A rail on each side of a machine's cage ties the uprights together and carries the gantry. Yearly need: 80.

All positions are from its front end, in mm. The cage is 930 deep. Below the rail stand posts at 0 to 40 and 890 to 930, and columns centred at 375 and 750. Each column has two M8 threads in its top, 22 to each side of its centre. On the rail lie two steel beams centred at 187 and 750, with bolts at the same 44 spacing. The front beam's bolts pass through to nuts below; steel plates spread the load under heads and nuts.

Posts above and below, cross rails at both ends and clear panes outside are clamped to it with T-nuts for an 8 mm slot. Posts and columns are 40 wide.

In the worst case the front beam pulls up with 1,250 N.

T-nuts on four sides call for slotted profile, and the posts and columns are 40 wide, so this is 40 x 40 profile in 6063, sawn to 930.

The hard spot is the front beam at 187, between the post at 20 and the column at 375. If the rail just rests on those two, 1,250 N gives 1,250 x 167 x 188/355 = 111 Nm. Through a bolt hole the section keeps about 113,000 mm⁴, so the stress is 20 MPa and the bend about 0.15 mm. A deeper rail isn't needed.

Six holes of 9 mm go right through from top to bottom, at 165, 209, 353, 397, 728 and 772. The bolts thus reach the columns' threads, or nuts under the front beam, and don't depend on a T-nut's grip. The ends stay plain: the neighbours bring their own connectors to its slots.

The part in build123d (millimetres):

```python
"""Upper side rail, drawn standing on its front end: z runs from there to the rear, and y from the rail's top to its bottom."""

from build123d import *

RIGHT, BACK, UP = Vector(1, 0, 0), Vector(0, 1, 0), Vector(0, 0, 1)
FRONT = -BACK
DOWN = -UP
SIDES = (-1, 1)
CLEAR = {3: 3.4, 4: 4.5, 5: 5.5, 6: 6.6, 8: 9, 10: 11}
BAR, SLOT, LIP, SLOT_DEPTH, CORE = 40, 8.2, 4.3, 12.3, 6.8
HALF = BAR / 2
WIDTH, DEPTH, HEIGHT = 1140, 930, 1670
INNER = WIDTH / 2 - BAR
FLOOR_Z = 170
DECK_Z = 870
UPPER_Z = 1485
BAY, CABINET = 325, 790
UPPER_TOP = UPPER_Z + BAR
REAR_POST_Z = 790
ANCHOR_AT, ANCHOR_D, ANCHOR_DEPTH = 20, 20, 15
COLUMN_YS = (375, 750)
COLUMN_BOLT = 22
PROFILES = {
    "Base side rail": (2, CABINET, []),
    "Base cross rail": (2, 2 * INNER, [(0, FRONT), (1, FRONT)]),
    "Short rail": (1, BAY - BAR, [(0, FRONT), (1, FRONT)]),
    "Cabinet post": (1, DECK_Z - BAR - FLOOR_Z, [(0, FRONT), (1, RIGHT)]),
    "Knee post": (1, DECK_Z - BAR - FLOOR_Z, [(0, FRONT), (1, FRONT)]),
    "Deck cross rail": (1, WIDTH, []),
    "Deck bearer": (1, CABINET - BAY - 2 * BAR, [(0, FRONT), (1, FRONT)]),
    "Rear stub": (1, DEPTH - BAR - CABINET, [(0, FRONT), (1, RIGHT)]),
    "Front post": (1, UPPER_Z - FLOOR_Z, [(0, BACK), (1, FRONT)]),
    "Rear post": (1, UPPER_Z - REAR_POST_Z, [(1, FRONT)]),
    "Upper side rail": (1, DEPTH, []),
    "Cross rail": (1, 2 * INNER, [(0, FRONT), (1, FRONT)]),
    "Top post": (1, HEIGHT - UPPER_TOP, [(0, FRONT)]),
    "Roof rail": (1, DEPTH - 2 * BAR, [(0, FRONT), (1, FRONT)]),
}
CROSS_BAR_YS = (187, COLUMN_YS[1])


def pose(point, way=UP, across=None):
    """The place at a point whose z looks along way, and whose x lies along across."""
    way = Vector(way)
    return Plane(Vector(point), across or (BACK if abs(way.X) > 0.9 else RIGHT), way).location


def drill(points, way, d, depth):
    """Holes in the face that looks along way."""
    with Locations(*(pose(p, way) for p in points)):
        Cylinder(d / 2, depth, align=(Align.CENTER, Align.CENTER, Align.MAX), mode=Mode.SUBTRACT)


def mirrored(half):
    """An outline that is symmetric about u = 0, from its right half."""
    return half + [(-p[0], *p[1:]) for p in reversed(half)]


def cell_middles(cells):
    return [(k - (cells - 1) / 2) * BAR for k in range(cells)]


def profile_section(cells):
    slot = mirrored([(SLOT / 2, 1), (SLOT / 2, -LIP), (10, -LIP), (10, -6.8), (4.5, -SLOT_DEPTH)])
    long = cells * HALF
    faces = [((x, b * HALF), 90 - 90 * b) for x in cell_middles(cells) for b in SIDES] + [((a * long, 0), -90 * a) for a in SIDES]
    with BuildSketch() as section:
        RectangleRounded(cells * BAR, BAR, 3)
        with Locations(*(Location(point, turn) for point, turn in faces)):
            Polygon(*slot[::-1], align=None, mode=Mode.SUBTRACT)
        with Locations(*((x, 0) for x in cell_middles(cells))):
            Circle(CORE / 2, mode=Mode.SUBTRACT)
        with GridLocations(cells * BAR - 9.6, BAR - 9.6, 2, 2):
            Rectangle(5, 5, mode=Mode.SUBTRACT)
        if cells == 2:
            Polygon(*mirrored([(7.5, -17), (7.5, -12), (12.5, -6), (12.5, 6), (7.5, 12), (7.5, 17)]), align=None, mode=Mode.SUBTRACT)
    return section.sketch


def anchor_spots(name):
    """Where each anchor's face meets the profile's end, the way that face looks, and the way into the profile."""
    cells, length, anchors = PROFILES[name]
    return [(Vector(x, 0, end * length) + face * HALF, face, DOWN if end else UP) for end, face in anchors for x in cell_middles(cells)]


name = "Upper side rail"
bolts = [y + a * COLUMN_BOLT for y in COLUMN_YS + CROSS_BAR_YS[:1] for a in SIDES]

cells, length, _ = PROFILES[name]
with BuildPart() as bar:
    extrude(profile_section(cells), length)
    for point, face, inward in anchor_spots(name):
        drill([point + inward * ANCHOR_AT], face, ANCHOR_D, ANCHOR_DEPTH)
    if bolts:
        drill([(0, HALF, z) for z in bolts], BACK, CLEAR[8], BAR)

result = bar.part
```
